The fixed foot of a six-axis robot arm, on which everything else turns. Datum: floor face and turning axis, x forward, mm.
- Floor: M16 at (±130, ±130); 12 mm pins at (100, −132), (−100, 132).
- Reducer output: 128 spigot, 4 deep, face z 134; M10 from below on 100 circle, threes at 26° pitch about 60°, 180°, 300°.
- Face seal: 300 seat, z 172–189.
- Stop pin: (198, 0), 24x60 shank below z 144, then M8; 16 kN at z 200.
- Connector plate: x −250, 236x112 about z 114; M5 at y 0, ±90, ±48.5 high.
- Hand-hole cover: y 172, 110x84 about z 62; M5 at ±46, ±33.
- Cables: rolling radius 119; M6 clip (0, 103, 56).
- Grease pipe to reducer: M8, 120°, z 126.
- Earth: M5, (−205, −44±10, 83). Zero pin: 4 mm, (−192, 0, 180).
- Twist 1,220 N m, tilt 1,700 N m; coolant; 1,000 yearly.

The base doesn't move, so weight does little harm here and I choose cast iron. It needs a ring-shaped cable room, a central pedestal and a connector box in one closed body. Sand casting with cores gives all three without seams that could let coolant in.

The pedestal carries the reducer. It is hollow and open below, so the nine M10 go in from underneath through a 15 mm plate. Round it, the room runs out to 143 mm radius, which leaves the cables space to roll at 119. The outer wall tapers from 13 mm at the foot to 9 near the top, and is turned to 300 there for the seal.

The stop pin's 16 kN acts 56 mm above its seat. I stand the pin in a 52 mm boss that runs down to the floor as a rib, so the thin wall isn't bent. The foot is 300 mm square and 22 thick, and the round body stands 12 mm past its sides. Sole, spigot, rim and plate faces are machined.

The model, in FreeCAD:

```python
"""Base."""

import math
import FreeCAD as App
import Part
from FreeCAD import Vector

STOCK = 3
DRAFT = 1.5
LEAD_IN = 0.5
PITCH = {5: 0.8, 6: 1, 8: 1.25}
CLEAR = {10: 11, 16: 18}


class DOWEL:  # ISO 2338 m6, half in each piece
    d = 4
    hole = 6


DRILL_POINT = 140


class RV:
    pilot = 4


class BIG_RV:
    carrier = 128
    out_z = 104
    out_pcd = 100
    out_bolt = 10
    out_wall = 15


class BASE:
    foot = 300
    foot_h = 22
    foot_r = 20
    anchors = 260
    r = 156
    top_r = 152
    top = 189
    wall = 10
    floor = 12
    post_r = 76
    room_r = 143


class BOX:
    face = -250
    w = 236
    z = 114
    h = 112
    r = 22
    lip = 15
    lip_t = 12


BOX_SCREWS = [(y, side * (BOX.h - BOX.lip) / 2) for y in (-90, 0, 90) for side in (-1, 1)]
LOOP_R = 119  # the harness rolls on this radius round the J1 reducer
BASE_CLIP_Z = 32


class HATCH:  # hand hole at the lower clip of the loop
    y = 172
    z = 62
    w = 110
    h = 84
    r = 14
    lip = 14


class V_RING:  # VA-300, stretched on from 270; the sizes are as fitted between base and turret
    bore = 300
    w = 20


class EARTH_BOSS:
    x = -205
    y = -44
    z = 83
    pitch = 20


J1_ZERO_R = 192


class FOOT_DOWELS:  # H7, for a round and a diamond pin in the floor plate
    d = 12
    depth = 13
    at = [(100, 132), (-100, -132)]


class GREASE_PIPE:
    angle = 120
    z = 126
    d = 10
    thread = 8
    riser_r = 8


class TURRET:
    motor_z = 238
    seal_z = 192


class CLIP:  # rubber-lined P-clips, by their bores
    t = 2
    base = 28


class STOP:
    d = 24
    collar = 28
    stud = 8
    stud_l = 14
    sink = 1.5
    boss = 52


class J1_PIN:
    r = 198
    z = 144
    seat = 60


def polar(r, angle):
    return r * math.cos(math.radians(angle)), r * math.sin(math.radians(angle))


def circle_of(d, count, start=0):
    """Points evenly spaced on a bolt circle."""
    return [polar(d / 2, start + k * 360 / count) for k in range(count)]


def plane(origin, x_dir, z_dir):
    x_dir, z_dir = Vector(*x_dir), Vector(*z_dir)
    return App.Placement(Vector(*origin), App.Rotation(x_dir, z_dir.cross(x_dir), z_dir, "ZXY"))


def facing(way, x=0, y=0, z=0):
    """The plane through a point that looks along way. Its own axes are (y, z) for +X, (x, z) for -Y and (x, y) for +Z; the opposite ways turn the second round."""
    normal = [int(way[0] + "1") * (way[1] == name) for name in "XYZ"]
    return plane((x, y, z), (0, 1, 0) if way[1] == "X" else (1, 0, 0), normal)


def moved(on, u, v, w=0):
    """The plane, moved along its own axes."""
    return on * App.Placement(Vector(u, v, w), App.Rotation())


def behind(on):
    return on * App.Placement(Vector(), App.Rotation(Vector(1, 0, 0), 180))


def outline(corners, on):
    """A polygon through (u, v) or (u, v, corner radius)."""
    points = [on.multVec(Vector(c[0], c[1], 0)) for c in corners]
    bends = []
    for k, corner in enumerate(corners):
        point = points[k]
        if len(corner) == 2:
            bends.append([point])
            continue
        radius = corner[2]
        back = (points[k - 1] - point).normalize()
        ahead = (points[(k + 1) % len(points)] - point).normalize()
        half = back.getAngle(ahead) / 2
        inward = (back + ahead).normalize()
        reach = radius / math.tan(half)
        bends.append([point + back * reach, point + inward * (radius / math.sin(half) - radius), point + ahead * reach])
    edges = []
    for k, bend in enumerate(bends):
        if len(bend) == 3:
            edges.append(Part.Arc(*bend).toShape())
        edges.append(Part.LineSegment(bend[-1], bends[(k + 1) % len(bends)][0]).toShape())
    return Part.Face(Part.Wire(edges))


def band(circles, z, grow=0):
    """The outline that a taut band takes counter-clockwise round (u, v, radius)."""
    circles = [(Vector(u, v, z), r + grow) for u, v, r in circles]
    normals = [math.degrees(math.atan2((b - a).y, (b - a).x) - math.acos((ra - rb) / (b - a).Length))
               for (a, ra), (b, rb) in zip(circles, circles[1:] + circles[:1])]
    edges = []
    for k, (centre, r) in enumerate(circles):
        come, go = normals[k - 1], normals[k]
        sweep = (go - come) % 360
        edges.append(Part.Arc(*[centre + Vector(*polar(r, a)) for a in (come, come + sweep / 2, go)]).toShape())
        after, after_r = circles[(k + 1) % len(circles)]
        edges.append(Part.LineSegment(centre + Vector(*polar(r, go)), after + Vector(*polar(after_r, go))).toShape())
    return Part.Wire(edges)


def oblong(w, h, r, on):
    return outline([(-w / 2, -h / 2, r), (w / 2, -h / 2, r), (w / 2, h / 2, r), (-w / 2, h / 2, r)], on)


def block(w, h, r, on, height):
    """An oblong, extruded along the plane's normal."""
    return oblong(w, h, r, on).extrude(on.Rotation.multVec(Vector(0, 0, height)))


def tapered(w, h, r, on, height, taper):
    """An oblong block that narrows with its height."""
    inset = height * math.tan(math.radians(taper))
    top = oblong(w - 2 * inset, h - 2 * inset, r - inset, moved(on, 0, 0, height))
    return Part.makeLoft([oblong(w, h, r, on).OuterWire, top.OuterWire], True, True)


def spin(profile):
    """Revolves (radius, height[, corner radius]) about Z."""
    upright = App.Placement(Vector(), App.Rotation(Vector(1, 0, 0), 90))
    return outline(profile, upright).revolve(Vector(0, 0, 0), Vector(0, 0, 1), 360)


def lean(height):
    return height * math.tan(math.radians(DRAFT))


def tap_drill(d, floor):
    """Diameter and floor of the hole under a thread."""
    return round(d - PITCH[d], 2), floor - 2 * PITCH[d]


def ream_drill(d, floor):
    return round(d - (0.1 if d < 5 else 0.2), 2), floor - 1


def drill_tip(d):
    return d / 2 / math.tan(math.radians(DRILL_POINT / 2))


def seat(on, d, top, floor, fit=False):
    r = d / 2
    rim = [(r + LEAD_IN, top), (r, top - LEAD_IN)] if fit else [(r, top)]
    return spin([(0, top), *rim, (r, floor), (0, floor)]).transformed(on.toMatrix())


def flat(on, us, vs, top=STOCK + 1):
    return Part.makeBox(us[1] - us[0], vs[1] - vs[0], top, Vector(us[0], vs[0], 0)).transformed(on.toMatrix())


def holes(on, at, d, top, floor, kind="drill"):
    r = d / 2
    if kind in ("tap", "ream"):
        core, core_floor = tap_drill(d, floor) if kind == "tap" else ream_drill(d, floor)
        profile = [(r, top), (r, floor), (core / 2, floor), (core / 2, core_floor), (0, core_floor - drill_tip(core))]
    else:
        profile = [(r, top), (r, floor), (0, floor - (kind != "spot") * drill_tip(d))]
    tool = spin([(0, top), *profile])
    return [tool.transformed(moved(on, u, v).toMatrix()) for u, v in at]


def pin_seats(on, at, pin):
    return [*holes(on, at, STOP.collar + 2, STOP.sink + 1, 0, "spot"),  # stop pin faces
            *holes(on, at, STOP.d, 0, -pin.seat - 1, "ream"),  # stop pins
            *holes(on, at, STOP.stud, -pin.seat - 4, -pin.seat - STOP.stud_l - 2, "tap")]  # stop pin threads


def clip_offsets(bore):
    """A P-clip's bore lies this far beside its screw and this far over the face that it is screwed to."""
    return bore / 2 + CLIP.t + 8, bore / 2 + CLIP.t


def clip_seat(centre, along, normal, bore):
    """The face under a P-clip's screw, for a bundle that passes centre along a direction."""
    aside, over = clip_offsets(bore)
    return moved(plane(centre, along, normal), 0, -aside, -over)


J1_FACE = plane((0, 0, TURRET.motor_z), (1, 0, 0), (0, 0, -1))  # motor faces; the normal runs through the reducer


def carrier_bolts(rv):
    """Three groups of three, between the crankshafts."""
    return [polar(rv.out_pcd / 2, group + step) for group in (60, 180, 300) for step in (-26, 0, 26)]


def carrier_cuts(face, rv):
    """Pilot and bolt holes for a reducer's carrier."""
    out = behind(face)
    return [seat(out, rv.carrier, RV.pilot - rv.out_z, -rv.out_z, True),
            *holes(out, [(u, -v) for u, v in carrier_bolts(rv)], CLEAR[rv.out_bolt], -rv.out_z, -rv.out_z - rv.out_wall - STOCK - 2)]


POST_TOP = TURRET.motor_z - BIG_RV.out_z + RV.pilot
POST_UNDER = TURRET.motor_z - BIG_RV.out_z - BIG_RV.out_wall
BOX_FACE = plane((BOX.face, 0, BOX.z), (0, -1, 0), (-1, 0, 0))
ANCHORS = [(x * BASE.anchors / 2, y * BASE.anchors / 2) for x in (-1, 1) for y in (-1, 1)]  # 4 x M16 on a 260 square
BASE_CLIP = clip_seat((0, LOOP_R, BASE_CLIP_Z), (1, 0, 0), (0, 1, 0), CLIP.base)
HATCH_FACE = facing("+Y", 0, HATCH.y, HATCH.z)
HATCH_SCREWS = [(u * (HATCH.w / 2 - 9), v * (HATCH.h / 2 - 9)) for u in (-1, 1) for v in (-1, 1)]
EARTH_FACE = facing("-X", EARTH_BOSS.x, EARTH_BOSS.y, EARTH_BOSS.z)
EARTH_SCREWS = circle_of(EARTH_BOSS.pitch, 2)
J1_PIN_FACE = facing("+Z", J1_PIN.r, 0, J1_PIN.z)
GREASE_FACE = plane((0, 0, GREASE_PIPE.z), (0, 0, 1), (*polar(1, GREASE_PIPE.angle), 0))
V_RING_Z = TURRET.seal_z - V_RING.w
ZERO_PIN_Z = BOX.z + BOX.h / 2 + 10
ANCHOR_HOLES = holes(facing("-Z"), ANCHORS, CLEAR[16], 0, -BASE.foot_h - 2)
BASE_CUTS = [flat(facing("-Z"), (-165, J1_PIN.r + 34), (-165, 165)),  # sole
             *holes(facing("-Z"), FOOT_DOWELS.at, FOOT_DOWELS.d, 0, -FOOT_DOWELS.depth, "ream"),  # foot dowels
             # carrier bolt faces
             *holes(J1_FACE, carrier_bolts(BIG_RV), 18, TURRET.motor_z - POST_UNDER + STOCK + 4, TURRET.motor_z - POST_UNDER, "spot"),
             seat(facing("+Z"), 2 * BASE.r, BASE.top + STOCK + 1, BASE.top),  # rim
             seat(facing("+Z"), 2 * BASE.post_r + 4, POST_TOP + STOCK + 1, POST_TOP),  # pedestal
             *carrier_cuts(J1_FACE, BIG_RV),
             *holes(BASE_CLIP, [(0, 0)], 6, 0, -10, "tap"),  # clip screw
             *holes(EARTH_FACE, EARTH_SCREWS, 5, 0, -9, "tap"),  # earth screws
             # grease riser, pipe hole, way and pipe thread
             *holes(facing("+Z"), [polar(GREASE_PIPE.riser_r, GREASE_PIPE.angle)], 10, POST_TOP - RV.pilot, GREASE_PIPE.z - 3.5),
             *holes(GREASE_FACE, [(0, 0)], GREASE_PIPE.d + 0.2, BASE.r, BASE.room_r - 2),
             *holes(GREASE_FACE, [(0, 0)], GREASE_PIPE.thread - PITCH[GREASE_PIPE.thread], BASE.post_r + 1, GREASE_PIPE.riser_r),
             *holes(GREASE_FACE, [(0, 0)], GREASE_PIPE.thread, BASE.post_r + 1, BASE.post_r - 11, "spot"),
             *pin_seats(J1_PIN_FACE, [(0, 0)], J1_PIN),
             *holes(facing("+Z"), [(-J1_ZERO_R, 0)], DOWEL.d, ZERO_PIN_Z, ZERO_PIN_Z - DOWEL.hole, "ream"),  # J1 zero pin
             flat(HATCH_FACE, (-HATCH.w / 2 - 2, HATCH.w / 2 + 2), (-HATCH.h / 2 - 2, HATCH.h / 2 + 2)),  # hatch face
             *holes(HATCH_FACE, HATCH_SCREWS, 5, 0, -11, "tap"),  # hatch screws
             flat(BOX_FACE, (-BOX.w / 2 - 2, BOX.w / 2 + 2), (-BOX.h / 2 - 2, BOX.h / 2 + 2)),  # connector face
             *holes(BOX_FACE, BOX_SCREWS, 5, 0, -10, "tap")]  # plate screws


def base_room():
    """The hollow of the casting."""
    room = spin([(BASE.post_r + 4, BASE.floor, 6), (BASE.room_r, BASE.floor, 6), (BASE.room_r, BASE.top + STOCK + 1), (0, BASE.top + STOCK + 1),
                 (0, POST_TOP + STOCK), (BASE.post_r, POST_TOP + STOCK)])
    box = block(BOX.w - 2 * BASE.wall, BOX.h - 2 * BASE.wall, BOX.r - BASE.wall, moved(BOX_FACE, 0, 0, -BOX.lip_t), BOX.face + BOX.lip_t + 85)
    mouth = block(BOX.w - 2 * BOX.lip, BOX.h - 2 * BOX.lip, BOX.r - BOX.lip, moved(BOX_FACE, 0, 0, BOX.lip_t + 1), -2 * (BOX.lip_t + 1))
    hatch = block(HATCH.w - 2 * HATCH.lip, HATCH.h - 2 * HATCH.lip, 10, moved(HATCH_FACE, 0, 0, STOCK + 1), -45)
    room = room.fuse(box).fuse(mouth).fuse(hatch).removeSplitter()

    clip = BASE_CLIP.Base
    height = clip.y - BASE.post_r + 2
    clip_boss = Part.makeCone(9 + lean(2 * height), 9, height, clip - Vector(0, height, 0), Vector(0, 1, 0))
    earth_boss = block(2 * EARTH_BOSS.pitch, 30, 6, facing("-X", EARTH_BOSS.x, EARTH_BOSS.y, EARTH_BOSS.z - 6), -16)
    return room.cut(clip_boss).cut(earth_boss)


def base_casting():
    base = spin([(0, -STOCK), (BASE.r + 6, -STOCK), (BASE.r + 5, BASE.foot_h + 2, 2), (BASE.r, BASE.foot_h + 8, 6),
                 (BASE.top_r, BASE.top + STOCK), (0, BASE.top + STOCK)])
    base = base.fuse(block(BOX.w, BOX.h, BOX.r, moved(BOX_FACE, 0, 0, STOCK), BOX.face + 60)).removeSplitter()
    # the edges where the box meets the round wall
    base = base.makeFillet(6, [e for e in base.Edges if e.BoundBox.XMin > BOX.face and e.BoundBox.XMax < 0])

    foot = tapered(BASE.foot, BASE.foot, BASE.foot_r, facing("+Z", z=-STOCK), BASE.foot_h + STOCK, DRAFT)
    pad = tapered(22, 18, 6, facing("+Z", -J1_ZERO_R, 0, BOX.z + BOX.h / 2 - 2), 12, 8)  # pad of the J1 zero pin
    rib = [(BASE.r - 22, 0, 18), (J1_PIN.r, 0, STOP.boss / 2)]  # for the stop pin
    rib = Part.makeLoft([band(rib, z, lean(J1_PIN.z - z)) for z in (-STOCK, J1_PIN.z + STOP.sink)], True, True)
    hatch = block(HATCH.w, HATCH.h, HATCH.r, moved(HATCH_FACE, 0, 0, STOCK), -40)
    base = base.fuse(foot).fuse(pad).fuse(rib).fuse(hatch).removeSplitter()

    base = base.cut(base_room())
    return base.cut(spin([(0, -STOCK - 1), (BASE.post_r - 5, -STOCK - 1), (BASE.post_r - 10, POST_UNDER - STOCK, 5), (0, POST_UNDER - STOCK)]))


base = base_casting()
for tool in [*BASE_CUTS, *ANCHOR_HOLES]:
    base = base.cut(tool)
base = base.cut(spin([(V_RING.bore / 2, V_RING_Z), (V_RING.bore / 2, BASE.top), (V_RING.bore / 2 + 20, BASE.top), (V_RING.bore / 2 + 20, V_RING_Z)]))

result = base
Part.show(result)
```
